This screw works a power terminal on a contactor. It presses on a copper strip and so draws a steel clamp up, squeezing a wire behind the strip. Heights are from the strip's front.
- Clamp: M6 thread from 1.7 to 9.25 when open, rising about 5 mm on the thinnest wire and 7.1 mm with none. Inside, below the thread, it is 9.2 wide.
- Tool: 1.6 x 8 mm blade, up to 5 N·m.
- A plastic guard covers the screw from height 22, with an 8.4 mm hole for the blade.
- The screw must never come out of its clamp or push the guard off, however far it is undone.
- The end may be worked after the screw is in its clamp.
- Indoor panel air.
- 1,200,000 a year.

Over a million a year, with a head, a shank and a thread, is work for cold heading and thread rolling. I choose C10C steel at class 5.8, zinc plated. It is left unhardened because its end has to be formed later.

The shank is 17 mm long. On the thinnest wire the clamp's top rises to about 14.3 mm, within the thread, which ends at 15 mm. With no wire it would reach 16.4 mm, clear of the head but past the full thread, so an empty clamp shouldn't be driven hard. The head is 10 mm across and 4 mm high, too wide for the guard's 8.4 mm hole, with a slot 2 mm deep and nominally 1.6 mm wide, toleranced upwards so that the blade enters.

Once the screw is in the clamp, its last 1.45 mm is pinched to 7.8 x 4.1 mm. That turns freely in the 9.2 mm space but can't pass the M6 thread. Undone with the clamp fully back, the screw rises at most 0.25 mm and stops, with its head still 0.75 mm short of the guard.

At 5 N·m the torsion on a 5.1 mm effective thread diameter is 16 x 5,000 / (π x 5.1³) = 192 MPa, under the shear yield of about 240 MPa.

CAD program (OpenSCAD, mm):

```openscad
// Terminal screw, head up; z = 0 is under the head, 17 mm above the strip's front.
// Its end is pinched flat inside the clamp: undone, it stops below the clamp's thread and cannot lift the guard

$fn = 96;

SCREW_D = 6;
SCREW_L = 17;
SCREW_HEAD = [10, 4];
SCREW_SLOT = [1.6, 2];
SCREW_END = [7.8, 4.1, 1.45];
HEAD_FILLET = 1;
eps = 0.01;

end_top = SCREW_END[2] - SCREW_L;

module head() {
    r = SCREW_HEAD[0] / 2;
    h = SCREW_HEAD[1];
    rotate_extrude()
        hull() {
            square([r, h - HEAD_FILLET]);
            square([r - HEAD_FILLET, h]);
            translate([r - HEAD_FILLET, h - HEAD_FILLET])
                circle(HEAD_FILLET);
        }
}

module screw_blank() {
    difference() {
        union() {
            head();
            translate([0, 0, end_top])
                cylinder(d = SCREW_D, h = 1 - end_top);
        }
        translate([-SCREW_HEAD[0] / 2 - 0.5, -SCREW_SLOT[0] / 2, SCREW_HEAD[1] - SCREW_SLOT[1]])
            cube([SCREW_HEAD[0] + 1, SCREW_SLOT[0], SCREW_SLOT[1] + eps]);
    }
}

module pinched_end() {
    r = SCREW_END[1] / 2 - 0.1;
    translate([0, 0, end_top])
        mirror([0, 0, 1])
            linear_extrude(SCREW_END[2])
                offset(r)
                    square([SCREW_END[0] - 2 * r, SCREW_END[1] - 2 * r], center = true);
}

union() {
    screw_blank();
    pinched_end();
}
```
